- Job: slide along one rod of a walking robot's frame, carry a pivot to the neighbouring frame, and hold one end of the bridge between the two sides.
- Datum: the rod's axis is z; y points to the pivot.
- Bushing: 19 mm outside, 55 mm long, with 18 × 1.3 mm snap-ring grooves spanning 44 mm.
- Pivot, on the y axis: two 8 × 16 × 5 mm bearings with a 1 mm spacer between their outer rings. The pin's head is 10.5 × 1.5 mm. The neighbouring block begins at y = 23.5 and must not rub.
- Bridge: 4 mm plate against x = 13.5, with M3 screw holes at y = 5.5, z = ±11, and 3 × 8 mm dowels at y = -8.5, z = ±16. The dowels keep the bushings at the bridge's two ends parallel.
- A landing loads the block with about 100 N, square to the rod.
- Four a year.

Everything stacks outwards from the bushing, whose surface is at y = 9.5. The pin's head starts at 10 and the bearings at 11.5. They fill an 11 mm deep bore of 15.99 mm, a light press fit, and the back face ends at 22.5. That leaves 1 mm to the neighbouring block. A lip with a 13.5 mm bore stops the first bearing's outer ring and lets the pin's head sit inside it.

The block is milled from 6061, 27 × 35.5 × 46 mm. It holds the bushing all round only near its ends, in two 7 mm seats. A window 27 mm long between them, open to the front and one side, takes out weight. The closed side carries the bridge.

Recesses of 23 × 2.5 mm at both ends let the snap rings reach their grooves.

The dowel holes are reamed to 2.99 mm together with the bridge, whose own are then opened to 3 mm, so that the pins are tight here and the alignment is kept when the parts are separated.

The model, in FreeCAD:

```python
"""Inner block."""

import FreeCAD as App
import Part
from FreeCAD import Vector

PIVOT_BEARING = (8, 16, 5, 10.6)  # 688
LEAD_IN = 0.3
PRESS = 0.01  # interference of the pivot bearings, and of the dowels
PIVOT_BORE = PIVOT_BEARING[1] - PRESS
BUSH_D = 19
BLOCK_W, BLOCK_L, BLOCK_FRONT = 27, 46, 13
POCKET_L, POCKET_TO, POCKET_FLOOR, POCKET_R = 27, 8, 10, 4.5
CLIP_RECESS = (23, 2.5)
SIDE_HOLE_Y, SIDE_HOLE_Z = 5.5, 11
SHIM_T = 1
BLOCK_DOWEL, BLOCK_DOWEL_Y, BLOCK_DOWEL_Z = (3, 8), -8.5, 16  # ISO 2338 pins that set the inner blocks square on the bridge
BLOCK_DOWEL_SEAT = BLOCK_DOWEL[0] - PRESS  # the pins are tight in the block
PIVOT_HEAD = (10.5, 1.5)
LIP_BORE = 13.5  # the shoulder that the pivot bearings stop on; the two sides' shoulders face apart, and so locate the bridge and its blocks both ways
PIVOT_FROM = POCKET_FLOOR + PIVOT_HEAD[1]
PIVOT_STACK = 2 * (PIVOT_BEARING[2] + SHIM_T)
INNER_BACK = PIVOT_FROM + PIVOT_STACK - SHIM_T
BRIDGE_T = 4

X, Y, Z = Vector(1, 0, 0), Vector(0, 1, 0), Vector(0, 0, 1)


def block(back):
    """Slider block with its window; the two side holes take the bridge."""
    body = Part.makeBox(BLOCK_W, BLOCK_FRONT + back, BLOCK_L, Vector(-BLOCK_W / 2, -BLOCK_FRONT, -BLOCK_L / 2))
    pocket = Part.makeBox(2 * BLOCK_W, POCKET_FLOOR + BLOCK_FRONT, POCKET_L,
                          Vector(POCKET_TO - 2 * BLOCK_W, -BLOCK_FRONT, -POCKET_L / 2))
    pocket = pocket.makeFillet(POCKET_R, [e for e in pocket.Edges if e.BoundBox.YLength > 1])
    cuts = [pocket, Part.makeCylinder(BUSH_D / 2, BLOCK_L, Vector(0, 0, -BLOCK_L / 2), Z)]
    for s in (-1, 1):
        cuts.append(Part.makeCylinder(CLIP_RECESS[0] / 2, CLIP_RECESS[1], Vector(0, 0, s * BLOCK_L / 2), Z * -s))
        cuts.append(Part.makeCylinder(3 / 2, BLOCK_W / 3, Vector(BLOCK_W / 2, SIDE_HOLE_Y, s * SIDE_HOLE_Z), -X))
    for c in cuts:
        body = body.cut(c)
    return body.removeSplitter()


BLOCK_DOWELS = [Vector(BLOCK_W / 2, BLOCK_DOWEL_Y, s * BLOCK_DOWEL_Z) for s in (-1, 1)]
BLOCK_DOWEL_DEEP = BLOCK_DOWEL[1] - BRIDGE_T + 1

part = block(INNER_BACK)
part = part.cut(Part.makeCylinder(LIP_BORE / 2, INNER_BACK - POCKET_FLOOR, Vector(0, POCKET_FLOOR, 0), Y))
part = part.cut(Part.makeCylinder(PIVOT_BORE / 2, INNER_BACK - PIVOT_FROM, Vector(0, PIVOT_FROM, 0), Y))
part = part.cut(Part.makeCone(PIVOT_BORE / 2, PIVOT_BORE / 2 + LEAD_IN, LEAD_IN, Vector(0, INNER_BACK - LEAD_IN, 0), Y))
for p in BLOCK_DOWELS:
    part = part.cut(Part.makeCylinder(BLOCK_DOWEL_SEAT / 2, BLOCK_DOWEL_DEEP, p, -X))

result = part.removeSplitter()
Part.show(result)
```
